This is the lower half of a floor post that holds up the outer end of a robot beam, with about 2 kN downward. Heights are from the floor. It stands on a foot plate whose top is at 74 mm. A square tube, 80 mm outside, comes down into it from the beam and ends at 1,620 mm; a 12 mm cross hole runs through that tube at 1,645 mm, in the direction of the press. The joint must not rattle when the carriage brakes. An emergency stop button sits at 1,400 mm on the side toward the press. It needs a 25 mm hole, 36 mm of depth and four M4 screws on a 46 mm square under its 60 mm flange, and its lead comes down inside. The shop floor is dusty, and 300 are needed a year.

A 90 x 90 x 4 square tube in S235 has an 82 mm bore, so the 80 mm tube slides in with 1 mm of play on each side. The weld bead inside a standard tube can use up that play, so the tube must be ordered with its inner bead trimmed off. It is sawn to 1,896 mm and drilled. Strength doesn't decide the size: the tube would yield at about 310 kN, before it buckled.

The post ends at 1,970 mm, which gives 350 mm of overlap to resist tilting. A 12 mm hole through both walls takes a pin for the weight. The bearing pressure is 2,000 / (2 x 12 x 4) = 21 MPa. A pin alone would leave the joint loose, so each side has two 10.5 mm holes, at 1,675 and 1,915 mm, for M8 screws that press on the inner tube. The screws turn in DIN 929 weld nuts on the outside of the post. The holes take the nuts' collars, which are 10.5 mm across; in the usual 9 mm clearance hole for M8, 1.5 mm smaller, the nuts couldn't seat.

The flat between the 8 mm corners is 74 mm wide, enough for the button's 60 mm flange. The button sits 220 mm below the inner tube's end, so its body and lead have the full bore. The post has no vent near the top. It would do nothing: the inner tube would cover it from 1 mm away, and the gap round that tube is already open at the top.

The part in CadQuery (millimetres):

```python
"""Post."""

import cadquery as cq


def grid(us, vs):
    return [(u, v) for u in us for v in vs]


POST_W, POST_H, POST_WALL, POST_R = 90, 90, 4, 8
SOLE_Z = 54
SOLE_T = 20
POST_JOINT = 1970
POST_CLAMPS = grid((0,), (1675, 1915))
POST_PIN, POST_PIN_AT = (12, 7.5), [(0, 1645)]  # a spring pin carries the load, the clamp screws take up the play
WELD_NUT_HOLE = 10.5  # takes the collar of a DIN 929 M8 weld nut
BUTTON_Z = 1400
BUTTON_HOLE = 25
BUTTON_SCREWS = grid((-23, 23), (-23, 23))


def bar(w, h, r, start, end):
    """An upright bar with rounded corners."""
    return (
        cq.Workplane("XY", origin=(0, 0, start))
        .rect(w, h)
        .extrude(end - start)
        .edges("|Z")
        .fillet(r)
    )


def tube(w, h, wall, r, start, end):
    inside = bar(w - 2 * wall, h - 2 * wall, r - wall, start, end)
    return bar(w, h, r, start, end).cut(inside)


def drill_through(plane, spots, d):
    """Holes through both walls of the post."""
    return cq.Workplane(plane).pushPoints(spots).circle(d / 2).extrude(POST_W, both=True)


BUTTON = cq.Workplane("XZ", origin=(0, POST_H / 2, BUTTON_Z))

result = (
    tube(POST_W, POST_H, POST_WALL, POST_R, SOLE_Z + SOLE_T, POST_JOINT)
    .cut(drill_through("YZ", POST_CLAMPS, WELD_NUT_HOLE))
    .cut(drill_through("XZ", POST_CLAMPS, WELD_NUT_HOLE))
    .cut(BUTTON.circle(BUTTON_HOLE / 2).extrude(POST_WALL))
    .cut(BUTTON.pushPoints(BUTTON_SCREWS).circle(4 / 2).extrude(POST_WALL))
    .cut(drill_through("XZ", POST_PIN_AT, POST_PIN[0]))
)
```
